Fifty-two of these rollers line the case of a greased cycloidal reducer, each lying in a half-open groove 8.004 mm in diameter and 24.3 mm long, shut at both ends by hardened bearing rings. Two steel discs with ground lobes roll over it 765 times a minute, each pressing with up to about 2.5 kN in a rare emergency stop if the grooves are true, and the discs are lowered in over pins already standing in place. Any slack in the groove becomes backlash, the grooves themselves vary by a few thousandths of a millimetre from case to case, and 20,800 are needed a year.

A line contact under a rolling lobe calls for a hard, smooth surface, and the groove backs the pin along its length, so it needn't resist bending. Bearing steel 100Cr6, hardened through to about 61 HRC, suits that.

At 20,800 a year, heading from wire forms the blank and its chamfers with hardly any waste. Centreless grinding then brings the diameter to a nominal 8 mm, in grades 0.002 mm apart, so each case gets pins matched to its measured grooves. Nominal play is 0.004 mm.

The length is 24.1 mm. That leaves 0.2 mm in the groove, so the end rings hold the pin without clamping it and it can still turn. The 0.3 mm chamfers at both ends keep sharp corners off the rings and help the discs find their way in.

The model, in CadQuery:

```python
"""Ring pin."""

import cadquery as cq

PIN_D = 8  # the least that a boring head finishes; graded in steps of 0.002 to the measured grooves
PIN_END_PLAY = 0.1
DISC_T = 12
DISC_PLAY = 0.1
BELT_H = 2 * DISC_T + 3 * DISC_PLAY
PIN_L = BELT_H - 2 * PIN_END_PLAY
MOUTH = 0.3  # chamfer at both ends

result = (
    cq.Workplane("XY")
    .circle(PIN_D / 2)
    .extrude(PIN_L)
    .faces("<Z or >Z")
    .edges()
    .chamfer(MOUTH)
)
```
